The rear ring of a toy submarine's starboard pod guides the propeller's stream and carries a hand-set steering vane. Distances run aft from the rear face of the cage's two screw lugs, radii from the shaft; mm.

- Cage: a spigot of radius 17.15, 3 long. Two keys, toward belly and deck, 2.5 wide, run to 10.7 aft and out to radius 18.2.
- Two 1.7 tapping screws come through these lugs and reach 4.5 past their face: one 12.05 outboard and 17.2 toward the belly, one opposite.
- Vane: on a belly-to-deck axis 12 aft, with 2.4 pins that end at radius 18.05. An O-ring on each pin, 0.8 thick when squeezed, sits on the vane at radius 16.4 and must bear on the duct. The vane goes in from the front; the keys then shut its pins in.
- A child may pull with 70 N.
- Pool water; 100,000 a year.

The vane decides the inside. Its O-rings need a wall at radius 17.2 on the pivot, so the bore starts at 17.35 over the spigot and its draft brings it there. Two grooves lead the pins back from the front edge to rounded ends, and the cage's keys then fill the grooves ahead of them. The vane needs no opening in the rear edge and no loose pin.

Those rounded ends lie 13.3 mm aft, and the ring is only 14.3 mm long. I therefore let it run out into two ears, to 17.8 mm, which put 4.5 mm of wall behind each pin.

Bore, grooves and pilots all lie along the axis, so ABS can be moulded without slides. The outside is 38.6 mm across at the front. Two lugs take the screws in pilots 1.36 mm wide. A straight pull of 70 N puts 35 N on each; over 3.1 mm of full thread, 35 / (π × 1.7 × 3.1) = 2.1 MPa.

The part in CadQuery (millimetres):

```python
"""Starboard duct. X runs aft along the shaft, Y to port, Z toward the belly; the rear face of the cage's lugs is at X = 34."""

import math
import cadquery as cq

DRAFT = math.tan(math.radians(0.6))  # ribs, bosses and bores
PLAY = 0.1
SMALL_PILOT_R = 0.68
DUCT_FROM, DUCT_TO, DUCT_R, DUCT_BORE_R, DUCT_EAR_R, DUCT_EAR_END = 34, 48.3, 19.3, 17.35, 8, 51.8
LUG_R = 2.7
LUG_AT = 21
LUG_ANGLE = 35
LUG_TO = 40
KEY_W, KEY_TOP, KEY_NOTCH = 2.5, 18.2, 6
VANE_X = 46
VANE_PIN_R = 1.2


def polar(radius, degrees):
    return radius * math.cos(math.radians(degrees)), radius * math.sin(math.radians(degrees))


LUGS = [polar(LUG_AT, 90 - LUG_ANGLE + turn) for turn in (0, 180)]  # y, z


def lug(x0, x1, foot, taper):
    """A screw lug, a round boss on a web that reaches down to the radius foot."""
    return (
        cq.Workplane("YZ", origin=(x0, 0, 0))
        .transformed(rotate=(0, 0, 90 - LUG_ANGLE))
        .moveTo(foot, -LUG_R)
        .lineTo(LUG_AT, -LUG_R)
        .threePointArc((LUG_AT + LUG_R, 0), (LUG_AT, LUG_R))
        .lineTo(foot, LUG_R)
        .close()
        .extrude(x1 - x0, taper=taper)
    )


def duct_bore():
    """The duct's inside, with the grooves that lead the vane's pins to the ears."""
    bore_end = DUCT_EAR_END + 1
    bore = (
        cq.Workplane("XY")
        .polyline([
            (DUCT_FROM, 0),
            (DUCT_FROM, DUCT_BORE_R),
            (bore_end, DUCT_BORE_R - DRAFT * (bore_end - DUCT_FROM)),
            (bore_end, 0),
        ])
        .close()
        .revolve(360, (0, 0, 0), (1, 0, 0))
    )
    end, w = VANE_X + VANE_PIN_R + PLAY, KEY_W / 2
    groove = (
        cq.Workplane("XY")
        .polyline([
            (DUCT_FROM, -w - 0.22),
            (end, -VANE_PIN_R - PLAY),
            (end, VANE_PIN_R + PLAY),
            (DUCT_FROM, w + 0.22),
        ])
        .close()
        .extrude(KEY_TOP + 0.05, both=True)
        .edges("|Z and >X")
        .fillet(1.1)
    )
    notch = (
        cq.Workplane("XY")
        .polyline([
            (DUCT_FROM, -w - 0.4),
            (DUCT_FROM + KEY_NOTCH, -w - 0.3),
            (DUCT_FROM + KEY_NOTCH, w + 0.3),
            (DUCT_FROM, w + 0.4),
        ])
        .close()
        .extrude(DUCT_R + 1, both=True)
        .edges("|Z and >X")
        .fillet(0.8)
    )
    return bore.union(groove).union(notch)


def make_port_duct():
    duct = (
        cq.Workplane("XY")
        .polyline([
            (DUCT_FROM, 0),
            (DUCT_FROM, DUCT_R),
            (DUCT_TO - 3, DUCT_R - 0.15),
            (DUCT_EAR_END, DUCT_R - 0.9),
            (DUCT_EAR_END, 0),
        ])
        .close()
        .revolve(360, (0, 0, 0), (1, 0, 0))
    )

    # The scallop leaves two round ears, blended into the rear edge
    blend = 3
    ear_x = DUCT_EAR_END - DUCT_EAR_R - 0.05
    dx = DUCT_TO + blend - ear_x
    dy = math.sqrt((DUCT_EAR_R + blend) ** 2 - dx**2)
    share = DUCT_EAR_R / (DUCT_EAR_R + blend)
    touch_x, touch_y = ear_x + share * dx, share * dy
    scallop = (
        cq.Workplane("XY")
        .moveTo(DUCT_TO + 10, 1.5 * DUCT_R)
        .lineTo(DUCT_TO, 1.5 * DUCT_R)
        .lineTo(DUCT_TO, dy)
        .tangentArcPoint((touch_x, touch_y), relative=False)
        .threePointArc((ear_x + DUCT_EAR_R, 0), (touch_x, -touch_y))
        .tangentArcPoint((DUCT_TO, -dy), relative=False)
        .lineTo(DUCT_TO, -1.5 * DUCT_R)
        .lineTo(DUCT_TO + 10, -1.5 * DUCT_R)
        .close()
        .extrude(DUCT_R + 1, both=True)
    )
    duct = duct.cut(scallop)

    web = lug(DUCT_FROM, LUG_TO - 2, DUCT_R - 1, 0.6)
    duct = duct.union(web).union(web.rotate((0, 0, 0), (1, 0, 0), 180))

    boss = (
        cq.Sketch()
        .polygon([
            (DUCT_FROM, 0),
            (DUCT_FROM, LUG_R - 0.3),
            (LUG_TO + 0.5, LUG_R - 0.4),
            (LUG_TO + 0.5, 0),
            (DUCT_FROM, 0),
        ])
        .vertices(">XY")
        .fillet(1.6)
    )
    for y, z in LUGS:
        duct = duct.union(
            cq.Workplane("XY", origin=(0, y, z))
            .placeSketch(boss)
            .revolve(360, (0, 0, 0), (1, 0, 0))
        )
    pilots = (
        cq.Workplane("YZ", origin=(DUCT_FROM, 0, 0))
        .pushPoints(LUGS)
        .circle(SMALL_PILOT_R)
        .extrude(LUG_TO - 0.9 - DUCT_FROM)
    )
    return duct.cut(pilots).cut(duct_bore())


result = make_port_duct().mirror("XZ")
```
